A ball launcher's body swings 15° each way on its stand, up to 30 times a minute, and this ring carries it. Measured up from the flat top of the stand's 40 mm neck, the body's round foot, also 40 mm across with a 25 mm bore, must run at 3 mm, and the body's flat underside lies at 9 mm; a fixed post of 24.7 mm passes through the middle, and a block on the body hangs down 23.2 mm from the axis. Body and stand are both ABS, the load is 16 N in use and 116 N when someone leans on the machine, the joint is greased but has no seal, and 20,000 are needed a year.

ABS running on ABS wears and squeaks, so the ring between them is acetal, injection moulded.

The working part is a flat washer, 3 mm thick, with a 25.3 mm bore that leaves 0.3 mm all round the post. The post keeps the ring centred, since this gap is smaller than the skirt's. On the foot's ring-shaped end, 116 N / 750 mm² is 0.15 MPa, which is little for acetal.

From the washer's edge a skirt rises 5.5 mm round the body's foot, about 0.45 mm clear of it. It covers the greased edge from dust. It stops 0.5 mm short of the body's underside, so that only the flat faces carry load. Outside it measures 44 mm, which passes the hanging block by 1.2 mm.

The part in CadQuery (millimetres):

```python
"""Thrust collar."""

import cadquery as cq

NECK_D, NECK_Z = 40, 57
COLLAR_D = 44
COLLAR_T = 3
JOURNAL_D = 25
JOURNAL_PLAY = 0.3
BOWL_Z = 66

bore, height = (JOURNAL_D + JOURNAL_PLAY) / 2, BOWL_Z - NECK_Z - 0.5

result = (
    cq.Workplane("XZ")
    .polyline([
        (bore + 0.4, 0),
        (COLLAR_D / 2 - 0.15, 0),
        (COLLAR_D / 2, height),
        (NECK_D / 2 + 0.6, height),
        (NECK_D / 2 + 0.45, COLLAR_T),
        (bore, COLLAR_T),
        (bore, 0.4),
    ])
    .close()
    .revolve(360, (0, 0), (0, 1))
)
```
